- Carries one end of a CNC router's moving gantry; 1,000 a year.
- Spans 1,060 mm between two end plates, with no support between them.
- V wheels, 24 mm across and 11 wide with 45° flanks, run along its top and bottom on its centre plane. They also guide the gantry sideways.
- A 6 mm wide, 1.4 mm thick toothed belt lies along the top, below the wheels' track.
- Each end plate brings M5 screws into the end at 10, 30 and 50 mm below the top, and M5 screws into the outer side 15 mm from the end.
- A shield and limit-switch strikers fasten along its sides with M5; the strikers need adjusting lengthwise.
- Load at any point: 130 N down, 25 N sideways.
- Room: 25 mm wide, 85 mm high.
- Wood dust and chips.

One section can be beam, wheel track, belt channel and fixing rail at once, so I use a slotted 6063-T6 extrusion, sawn to 1,060 mm. It is 20 wide and 60 high: three 20 mm cells, whose cores fall on the end plates' three screws and are tapped M5, 16 deep.

The slots' mouths have 45° flanks for the wheels. The top slot is 6 deep, so the belt lies in it under the wheels. The side slots take M5 nuts anywhere along the length.

Standing upright puts the depth against the larger load. With a second moment of about 1.5 x 10⁵ mm⁴, 130 N at mid-span sags it 130 x 1060³ / (48 x 70,000 x 1.5 x 10⁵) = 0.3 mm with pinned ends. Sideways it is much softer: 25 N bends it up to 0.5 mm. That is the price of a slim rail, and it limits heavy cuts at mid-travel.

The model, in build123d:

```python
"""Y rail, drawn about its middle: its length runs along z, and its top faces +y."""

from functools import cache
from build123d import *

CORE = {2: 1.6, 3: 2.5, 4: 3.3, 5: 4.2, 6: 5.0}
CELL, CELL_R = 20, 1.5
MOUTH, THROAT, LIP = 9.2, 6.2, 1.8
POCKET_W, SLOT_FLOOR, SLOT_DEPTH = 11, 6, 6
END_THREAD = 16
FRAME_L = 1060
HIGH = (Align.CENTER, Align.CENTER, Align.MAX)


def at(point, z=(0, 0, 1), x=None):
    """A place whose z points along z, and whose x along x."""
    return Location(Plane(origin=point, z_dir=z, x_dir=x or ((0, 1, 0) if abs(z[0]) > 0.9 else (1, 0, 0))))


UP = (0, 0, 1)


def bores(spots, d, depth):
    """Flat-bottomed holes, each down the z of its spot."""
    with Locations(*spots):
        Cylinder(d / 2, depth, align=HIGH, mode=Mode.SUBTRACT)


def cells(cols, rows):
    return [(CELL * (i - (cols - 1) / 2), CELL * (j - (rows - 1) / 2)) for i in range(cols) for j in range(rows)]


@cache
def v_slot(cols, rows):
    """The section: a slot in each outer face of a cell, a core in its middle, voids between cells."""
    face, core = CELL / 2, CELL / 2 - SLOT_DEPTH
    knee = core + (POCKET_W - SLOT_FLOOR) / 2
    slot = [(MOUTH / 2, face), (THROAT / 2, face - (MOUTH - THROAT) / 2), (THROAT / 2, face - LIP), (POCKET_W / 2, face - LIP), (POCKET_W / 2, knee), (SLOT_FLOOR / 2, core)]
    wall = POCKET_W / 2 + LIP
    quarter = [(face - core, SLOT_FLOOR / 2), (face - wall, wall - core + SLOT_FLOOR / 2), (face - wall, face - LIP)]
    half = [*quarter, *[(-x, y) for x, y in quarter[::-1]]]
    with BuildSketch() as s:
        RectangleRounded(cols * CELL, rows * CELL, CELL_R)
        middles = cells(cols, rows)
        for x, y in middles:
            for turn, (i, j) in {0: (0, 1), 90: (-1, 0), 180: (0, -1), 270: (1, 0)}.items():
                if (x + i * CELL, y + j * CELL) not in middles:
                    with Locations(Location((x, y), turn)):
                        Polygon(*slot, *[(-a, b) for a, b in slot[::-1]], align=None, mode=Mode.SUBTRACT)
                elif i + j > 0 and (j or y or rows == 1):
                    with Locations(Location((x + i * face, y + j * face), turn + 90)):
                        Polygon(*half, *[(-a, -b) for a, b in half], align=None, mode=Mode.SUBTRACT)
        if cols > 1 and rows > 1:
            with Locations(*cells(cols - 1, rows - 1)):
                Rectangle(CELL - 2 * core + 1, CELL - 2 * core + 1, mode=Mode.SUBTRACT)
        with Locations(*middles):
            Circle(CORE[5] / 2, mode=Mode.SUBTRACT)
    return s.sketch


def core_ends(cols, rows, length):
    return [at((x, y, s * length / 2), (0, 0, s)) for x, y in cells(cols, rows) for s in (-1, 1)]


cols = 1
rows = 3
length = FRAME_L

with BuildPart() as p:
    extrude(v_slot(cols, rows), length / 2, dir=UP, both=True)
    bores(core_ends(cols, rows, length), 5, END_THREAD)

result = p.part
```
